The visible outside of a centrifuge's lid. A metal liner underneath holds the hinge and lock and stops fragments, so this part only covers it. Datum: rotor axis, x rearward, z up from the bench.

- Liner: four 3.4 mm screw holes at (±41.4, ±41.4), through a 3 mm wall with its top at z 94. The liner's peak is at z 114.
- Housing: the shell continues its domed skin, 223 mm wide at the joint. The joint runs level at z 30 along the rear half and climbs to about z 83 at the front, x -95. The two must not touch.
- Hinge: axis at x 97.5, z 55, opening 80°. The housing's bulge is 86 mm wide there; the liner's tongue above it reaches z 69.
- Height limits: 140 mm shut, 280 mm open.
- Users press on the top with 50 N and pull up the front edge with 40 N.
- Flame-retardant; wiped with 70% ethanol.
- 20,000 a year.

As the liner takes the serious loads, the shell can be a plain skin. Its domed form and 20,000 a year suit injection moulding, and PC-ABS V0 is tough and flame-retardant. The wall is 2.5 mm throughout, so that it cools evenly.

The dome peaks at 126 mm, which leaves 9.5 mm between its inside and the liner. Along the joint a 1.2 mm gap keeps it off the housing, so the lid shuts on the liner alone. At the back an arch spans the hinge bulge, with about 2 mm free on each side and 1.5 mm above the liner's tongue.

Four bosses stand on the liner and take 2.9 x 13 mm screws from below, so none show outside. A 40 N pull at the front edge loads each front screw with 40 x 136 / 83 / 2 = 33 N, which is little for 10 mm of thread in plastic. The pilot holes stop short of the outer skin.

The part in build123d (millimetres):

```python
"""Lid shell."""

from functools import cache
from math import comb, cos, hypot, radians, sin, tan
from build123d import *

CROWN = [(9.5, -131, 121, 113), (45, -129, 113, 111.5), (74, -104, 123, 106.5), (114, -85, 99, 87.5), (126, -36, 44, 38), (126, 4, 4, 0)]
SEAM = [(-104, 98, 30), (-79.5, 52, 43), (-55, 30, 72), (0, 30, 90)]  # Bezier points x, z and the angle of the normal
SEAM_GAP, WALL, DRAFT, SHUT_OFF, RIM_Z = 1.2, 2.5, 1, 3, CROWN[0][0]
LID_REAR_X = 94
LID_CORNER = 6
LINER_Z = 66
BULGE_W = 86
LINER_T = 3
STEP_Z = 91
SHELL_SCREW_R = 58.5
UP = (Align.CENTER, Align.CENTER, Align.MIN)
SLOPE = tan(radians(DRAFT))


def ring_of(radius, count, start):
    return [(radius * cos(a), radius * sin(a)) for k in range(count) for a in [radians(start + 360 * k / count)]]


SHELL_SCREWS = ring_of(SHELL_SCREW_R, 4, 45)


def crown(t):
    return [sum(comb(5, k) * t**k * (1 - t) ** (5 - k) * row[i] for k, row in enumerate(CROWN)) for i in range(4)]


@cache
def dome(inset):
    """The smooth body that housing and lid share, this far under its skin."""
    sections = []
    for t in [k / 12 for k in range(-1, 12)]:
        z, front, rear, half = crown(t)
        rise, *runs = [abs(b - a) for a, b in zip(crown(t), crown(t + 0.001))]
        drop = inset * runs[2] / hypot(rise, runs[2])
        a, b, c = [(inset * hypot(rise, run) - drop * run) / rise for run in runs]
        oval = [((front + a + rear - b) / 2 + x * (rear - b - front - a) / 2, y * (half - c), z - drop) for x, y in ring_of(1, 16, 0)]
        sections.append(Face(Wire([Edge.make_spline(oval, periodic=True, parameters=list(range(17)))])))
    with BuildPart() as body:
        loft([*sections, Vertex(CROWN[-1][1], 0, CROWN[-1][0] - inset)])
    return body.part


def under_seam(lift):
    """All that lies under the lid's seam, shifted by lift."""
    points = [(x + lift * cos(radians(a)), z + lift * sin(radians(a))) for x, z, a in SEAM]
    with BuildPart() as part:
        with BuildSketch(Plane.XZ):
            with BuildLine():
                Bezier(*points)
                Polyline(points[-1], (200, points[-1][1]), (200, -50), (-200, -50), (-200, points[0][1]), points[0])
            make_face()
        extrude(amount=200, both=True)
    return part.part


def rear_plane(x):
    return Plane((x, 0, RIM_Z), z_dir=(1, 0, SLOPE))


@cache
def lid_form(inset):
    with BuildPart() as form:
        add(dome(inset))
        split(bisect_by=Plane.XY.offset(20 - inset))
        split(bisect_by=rear_plane(LID_REAR_X - inset), keep=Keep.BOTTOM)
        back = form.faces().filter_by(GeomType.PLANE).sort_by(Axis.X)[-1]
        fillet(back.edges().filter_by(GeomType.BSPLINE), LID_CORNER - inset)
    return form.part


def hinge_arch(grow):
    """The opening in the lid's back that spans the hinge bulge."""
    with BuildPart() as arch:
        with BuildSketch(Plane.YZ.offset(80)):
            with Locations((0, LINER_Z + LINER_T + 1.5 + grow)):
                Trapezoid(BULGE_W + 9 + 2 * grow, 60, 90 - SHUT_OFF, align=(Align.CENTER, Align.MAX))
            fillet(vertices().group_by(Axis.Y)[-1], 4 + grow)
        extrude(amount=40)
    return arch.part


with BuildPart() as bosses:
    with Locations(*[(x, y, STEP_Z + LINER_T) for x, y in SHELL_SCREWS]):
        Cone(2.9, 3.3, 30, align=UP)
    add(lid_form(WALL / 2), mode=Mode.INTERSECT)
with BuildPart() as shell:
    add(lid_form(0))
    add([lid_form(WALL), under_seam(SEAM_GAP / 2), hinge_arch(0)], mode=Mode.SUBTRACT)
    add(bosses.part)
    for x, y in SHELL_SCREWS:
        with Locations((x, y, STEP_Z + LINER_T)):
            Cone(1.25, 1.1, 14.5 if x < 0 else 17.5, align=UP, mode=Mode.SUBTRACT)

result = shell.part
```
